When a crane's vacuum lifter brings a pane to its place, a fitter steadies it by hand. Design the bar he holds.

It starts from the flat underside of a 50.8 mm wide frame tube; take that face as datum, with depth measured away from it. Where the bar stands, the face has a 17.5 mm hole in the middle, and the tube's top an open 24 mm hole above it. An equipment tray begins 75 mm to one side of the tube's centre line, and its bottom lies 110 mm deep. The lifter's own arm and tilt cylinder sweep the space straight below the tube, so the bar must lead away under the tray, at 45 degrees or more from straight down.

He needs at least 600 mm of straight grip for two gloved hands, and may pull with 300 N at the very end. The bar must be light, as it rides on the lifter. It is used outdoors, and a bought plug that reaches 14 mm in closes its far end. 150 a year.

A round tube suits gloved hands, and one bend gets it past the tray. I take S355 tube, 31.75 mm outside with a 2 mm wall, bent cold and welded to the frame tube by its square end.

It drops 115 mm to the knee, then turns by 52 degrees and runs on for 750. The tray's lower edge stays about 35 mm clear of it. The bend has a radius of 95 mm, three times the diameter, so the thin wall does not fold. About 700 mm of straight grip is left after it.

The end lies 826 mm from the weld in a straight line. At worst 300 N there makes 248 N m. The tube's modulus is 1,309 mm3, so the root sees 190 MPa, a little over half of yield. A solid bar would be stiffer, but over four times as heavy.

Rain falls through the frame tube's two holes into the bar. With its end closed, the bar would fill with half a litre, so it has a 6 mm drain hole in the lower side of its wall, 18 mm from the far end. The hole's edge lies 1 mm above the plug, where a pull at the end hardly bends the wall.

The part in CadQuery (millimetres):

```python
"""Guide handle, drawn upside down: the origin lies on the frame tube's underside, and z is the depth below it."""

import math
import cadquery as cq

GRIP, GRIP_KNEE, GRIP_LEAN = (31.75, 750, 2), (115, 95), (52, 105)  # under the tray it bends outward, and so passes the tilt cylinder at any tilt; 105 is its heading from the frame tube's length when it is welded on, and does not shape it
DRAIN = (6, 18)  # the hole, and its distance from the far end: just above the plug, which reaches 14 in


def turned(point, degrees, about=(0, 0)):
    c, s = math.cos(math.radians(degrees)), math.sin(math.radians(degrees))
    return about[0] + point[0] * c - point[1] * s, about[1] + point[0] * s + point[1] * c


(outside, length, wall), (drop, bend) = GRIP, GRIP_KNEE
lean = GRIP_LEAN[0]
setback = bend * math.tan(math.radians(lean / 2))  # from the knee's corner to either end of its arc

path = (
    cq.Workplane("XZ")
    .moveTo(0, 0)
    .lineTo(0, drop - setback)
    .tangentArcPoint(turned((0, setback), -lean, (0, drop)), relative=False)
    .lineTo(*turned((0, length), -lean, (0, drop)))
    .wire()
)
tube = cq.Workplane("XY").circle(outside / 2).circle(outside / 2 - wall).sweep(path)

# from the tube's axis out through its lower side
x, z = turned((0, length - DRAIN[1]), -lean, (0, drop))
out_x, out_z = turned((-1, 0), -lean)
drain = (
    cq.Workplane(cq.Plane(origin=(x, 0, z), xDir=(0, 1, 0), normal=(out_x, 0, out_z)))
    .circle(DRAIN[0] / 2)
    .extrude(outside)
)

result = tube.cut(drain)
```
